Design the fixed half of a cable gland for an underwater servo. The datum is the case's top face, up positive.

- Case (hard-anodised aluminium): M8×1 port, threaded to −7. Round it an O-ring lies in a face groove, 9 to 13 mm across, and needs a flat lid at 0.
- Cap nut: M14×1 up to 4.7, then a 13 mm bore to its roof at 6.2. It stops on the case.
- Under the roof: a slip washer 7.4 × 1 mm, and a seal 7.5 mm across and 5 long, to be squeezed to 4.2.
- Cable: 4.5 mm jacket, three 1.2 mm cores side by side, 3.7 mm wide. Below −2.5 they wear a sleeve 4.2 mm wide.

At 3 MPa the sea pushes the cable inward with 48 N, and it must not creep. The cable may never be twisted, so the stem goes in first, empty. 500 a year.

The stem holds three diameters on one axis, so it is turned, with both threads and the sealing face in one set-up. Anodised 6061-T6 matches the case and avoids a galvanic couple.

Two flats, 12 mm apart from 1.5 mm up, let a spanner screw it in before the cable arrives. They interrupt the M14 thread, which has enough left for a nut that only squeezes rubber. The flange closes the O-ring groove at 0. A 6.7 mm neck lets the M8 thread run out, so the flange seats fully.

The seal's socket is 7.9 mm across with its floor at 1.0. Up to the washer at 5.2 that leaves the 4.2 mm wanted in length. The width is for volume: rubber hardly compresses, and in a socket of the seal's own 7.5 mm its 141 mm³ would find only 119 mm³ round the jacket, so the nut would jam short of the case or crush the cable. 7.9 mm gives 139 mm³, and the small gaps at washer and jacket take the rest.

Below, a 4.6 mm bore guides the jacket to a ledge at −1.5. Its 3.8 mm hole passes the 3.7 mm row of cores but stops the 4.5 mm jacket, which takes the 48 N. Under the ledge the bore opens to 5 mm for the sleeve.

CAD program (build123d, mm):

```python
"""Penetrator stem."""

import math
from build123d import *

LEAD = 0.3
SMALL_LEAD = 0.2
CABLE_HOLE = 4.6
NUT_D = 14
PORT_D = 8
STEM_L = 5.5
NECK_D, NECK_W, STEM_THREAD, STEM_TOP, STEM_TOP_D, STEM_AF, STEM_FLATS = 6.7, 1.5, 4.4, 5.9, 12.6, 12, 1.5
SOCKET_D = 7.9  # wider than the 7.5 mm seal, which swells as the nut squeezes it
SEAL_FLOOR = 1
LEDGE_D, LEDGE_TOP, LEDGE_T, MOUTH_D = 3.8, -1.5, 1, 5  # the jacket ends on a ledge, so that the sea can't push it in
UP = (Align.CENTER, Align.CENTER, Align.MIN)


def half_section(points):
    """A sketch of (radius, z) points, to be revolved about Z."""
    with BuildSketch(Plane.XZ) as section:
        with BuildLine():
            Polyline(*dict.fromkeys(points), close=True)
        make_face()
    return section.sketch


def holes(places, z, way, steps, lead=0.0, point=False):
    """Cuts stepped holes from z, along +Z (way 1) or -Z. steps: (diameter, depth); point: a 118 degree drill ends them."""
    mouth, last = steps[0][0] / 2, steps[-1]
    profile, start = [(0, 0), (mouth + lead, 0)], lead
    for d, depth in steps:
        profile += [(d / 2, start), (d / 2, depth)]
        start = depth
    profile.append((0, last[1] + point * last[0] / 2 / math.tan(math.radians(59))))
    with BuildPart() as cutter:
        revolve(half_section([(r, way * depth) for r, depth in profile]), Axis.Z)
    with Locations(*[(x, y, z) for x, y in places]):
        add(cutter.part, mode=Mode.SUBTRACT)


def stem_profile():
    """The stem's outside as (radius, z): M8x1, neck, sealing face on z = 0, M14x1 and pilot."""
    port, neck, nut, pilot = PORT_D / 2, NECK_D / 2, NUT_D / 2, STEM_TOP_D / 2
    return [(neck, -STEM_L), (port, port - neck - STEM_L), (port, -NECK_W), (neck, -NECK_W), (neck, 0), (nut - LEAD, 0), (nut, LEAD),
            (nut, STEM_THREAD - nut + pilot), (pilot, STEM_THREAD), (pilot, STEM_TOP - LEAD), (pilot - LEAD, STEM_TOP)]


with BuildPart() as stem:
    revolve(half_section([(0, -STEM_L), *stem_profile(), (0, STEM_TOP)]), Axis.Z)
    with Locations(*[(0, side * (STEM_AF + NUT_D) / 2, STEM_FLATS) for side in (1, -1)]):
        Box(NUT_D, NUT_D, STEM_TOP, align=UP, mode=Mode.SUBTRACT)
    holes([(0, 0)], STEM_TOP, -1, [(SOCKET_D, STEM_TOP - SEAL_FLOOR), (CABLE_HOLE, STEM_TOP - LEDGE_TOP), (LEDGE_D, STEM_TOP + STEM_L)], LEAD)
    holes([(0, 0)], -STEM_L, 1, [(MOUTH_D, STEM_L + LEDGE_TOP - LEDGE_T)], SMALL_LEAD)

result = stem.part
```
